Give a soft toy robot its hands: two fingers that look like a roll of dough bent by a child. They grip nothing and don't move.

- The hand sits on the arm's last piece, a foam ball 10.2 mm in diameter, which is moulded with a dent to match the hand.
- Inside that ball, the hand must stay at least 2.0 mm outward of the ball's centre, or too little foam is left behind it.
- The same piece serves both arms, turned to different angles.
- Children will pull at it and drop the toy. No sharp or pointed ends.
- Yellow right through, matt, as light as possible.
- Volume: 100,000 a year.

A bent roll suggests the form: a U with a centre line of 5.1 mm radius. The bar is 3.7 mm thick in the middle, where it lies in the ball, and swells to 6.0 mm at the fingers, with rounded tips. The middle is kept slim so that the dent takes little out of the ball. Its centre line lies 4.2 mm from the ball's centre, so the bar comes no nearer than 4.2 - 1.85 = 2.35 mm.

With its rounded tips the U runs through about 255 degrees. Between the fingers it leaves a gap of about 4 mm, enough to read as a claw.

It is pressed from cured foam. All of the bar is thicker than the 3 mm our foam moulding needs. The mould parts in the plane of the U, where every section is a circle cut in half, so nothing catches. The U is the same from both faces, which lets one mould serve both arms.

The model, in CadQuery:

```python
"""Claw."""

import math
import cadquery as cq

CLAW_R = 5.1
CLAW_ROOT_D = 3.7
CLAW_TIP_D = 6
CLAW_ANGLE = 94


def polar(r, angle):
    return r * math.cos(math.radians(angle)), r * math.sin(math.radians(angle))


def make_claw():
    """A roll bent to a U that opens toward +X, thin in the middle and swollen at the finger tips.
    The origin is the centre of the bend; the centre of the arm's ball lies at X = -9.3."""
    root, tip = CLAW_ROOT_D / 2, CLAW_TIP_D / 2
    rows = [(CLAW_ANGLE * k / 7, root + (tip - root) * math.sin(math.pi * k / 14) ** 2) for k in range(8)]
    rows += [(CLAW_ANGLE + math.degrees(tip * math.sin(math.radians(a)) / CLAW_R), tip * math.cos(math.radians(a))) for a in (22, 42, 58, 72, 84)]
    sections = []
    for angle, r in [(-a, r) for a, r in rows[:0:-1]] + rows:
        plane = cq.Plane(
            origin=(*polar(CLAW_R, 180 + angle), 0),
            xDir=(*polar(-1, 180 + angle), 0),
            normal=(*polar(1, 270 + angle), 0),
        )
        sections.append(cq.Workplane(plane).circle(r).val())
    return cq.Workplane(obj=cq.Solid.makeLoft(sections))


result = make_claw()
```
